In a three-finger gripper this part joins a fixed lug to the holder that tips one finger; 450 are needed a year. From the fixed pivot, the holder's pivot is 23 mm along and parallel; both lugs are 20 mm wide, with ends rounded to 5 mm radius, and turn on M3 screws. The holder has a flat underside 5 mm below its pivot, which must be stopped when it has turned 37° inward from square to the link, with up to 185 N if the drive stalls; the pair of pivots must also stay parallel under a side load of about 2.5 N, since nothing else keeps the mechanism from twisting.

Parallel pivots under a side load call for width, so I make one piece with a fork at each end, 36 mm wide and 12 mm thick.

- **Forks:** 20.6 mm inside, for 0.3 mm of play on each side of the lugs. They are cut 6.8 mm past the pivots, which clears the rounded lugs by 1.8 mm and leaves a solid web between them.
- **Ears:** 7.7 mm each. The screw head and the lock nut sink 3 mm, and the nut's pocket keeps it from turning.
- **Stop:** a bevel in the web meets the holder's underside flat at 37°. Its land starts 7.5 mm from the pivot. Nearer in it is relieved by 0.75 mm, since contact there would have a shorter lever and a higher force.
- **Process:** printed solid in PETG, lying on its broad face, so the load runs along the layers. Both pivots are then drilled in line through the ears.

The part in CadQuery (millimetres):

```python
"""Link. A fork at each end; its width keeps the hub, which carries the holders' inner pivots, from turning."""

from math import asin, cos, degrees, radians, sin
import cadquery as cq

PIVOT_HOLE = 3.2
HEAD_BORE = 6
M3_AF = 5.5
NUT_PLAY = 0.25
LINK_SINK = 3
SIDE_PLAY = 0.3
LEAD_IN = 0.5
BASE_PIVOT_R = 34
HUB_PIVOT_R = 18
CRANK = (24.5, -3)  # the holder's outer pivot, from its inner one
LINK_L, LINK_T = 23, 12
LUG_W = 20
LINK_W = 36
FORK_DEPTH = 6.8
STOP_FROM, STOP_RELIEF = 7.5, 0.75  # the link's stop begins this far from the pivot, and is relieved nearer in
TILT_SHUT = -15.5
HOLDER_BOTTOM = -8


def crank_at(tilt):
    """Where the holder's outer pivot lies from its inner one: (outward, upward)."""
    a = radians(tilt)
    return CRANK[0] * cos(a) + CRANK[1] * sin(a), CRANK[1] * cos(a) - CRANK[0] * sin(a)


def link_lean(tilt):
    return degrees(asin((HUB_PIVOT_R + crank_at(tilt)[0] - BASE_PIVOT_R) / LINK_L))


def side_plane(y):
    """A workplane across the pivots at y, with x outward and z upward."""
    return cq.Workplane("XZ", origin=(0, y, 0))


def pivot_cutter(width, sink):
    """What a pivot screw takes out of a fork: its hole, a counterbore for the head, and a pocket that keeps the lock nut from turning."""
    hole = side_plane(0).circle(PIVOT_HOLE / 2).extrude(width / 2, both=True)
    head = side_plane(width / 2).circle(HEAD_BORE / 2).extrude(sink)
    nut = side_plane(-width / 2).polygon(6, (M3_AF + NUT_PLAY) / cos(radians(30))).extrude(-sink)
    return hole.union(head).union(nut)


slot = LUG_W + 2 * SIDE_PLAY
pivot = pivot_cutter(LINK_W, LINK_SINK)
forks = (
    cq.Workplane("XY")
    .pushPoints([(0, 0, 0), (0, 0, LINK_L)])
    .box(LINK_T + 1, slot, 2 * FORK_DEPTH)
)
link = (
    cq.Workplane("XZ")
    .center(0, LINK_L / 2)
    .slot2D(LINK_L + LINK_T, LINK_T, 90)
    .extrude(LINK_W / 2, both=True)
    .faces("<Y or >Y")
    .edges()
    .chamfer(LEAD_IN)
    .cut(forks)
    .edges("%CIRCLE")
    .filter(lambda e: abs(abs(e.Center().y) - slot / 2) < 1e-4)
    .chamfer(LEAD_IN)
    .cut(pivot)
    .cut(pivot.translate((0, 0, LINK_L)))
)

# The holder's underside lands flat on this bevel if the drive runs too far
stop = (
    cq.Workplane("XZ", origin=(0, 0, LINK_L))
    .transformed(rotate=(0, 0, link_lean(TILT_SHUT) - TILT_SHUT))
    .center(0, HOLDER_BOTTOM - CRANK[1])
    .moveTo(-LINK_L / 2, LINK_T / 2)
    .rect(LINK_L, LINK_T)
    .extrude(slot / 2, both=True)
    .moveTo(0, 0)
    .rect(2 * STOP_FROM, 2 * STOP_RELIEF)
    .extrude(slot / 2, both=True)
)

result = link.cut(stop)
```
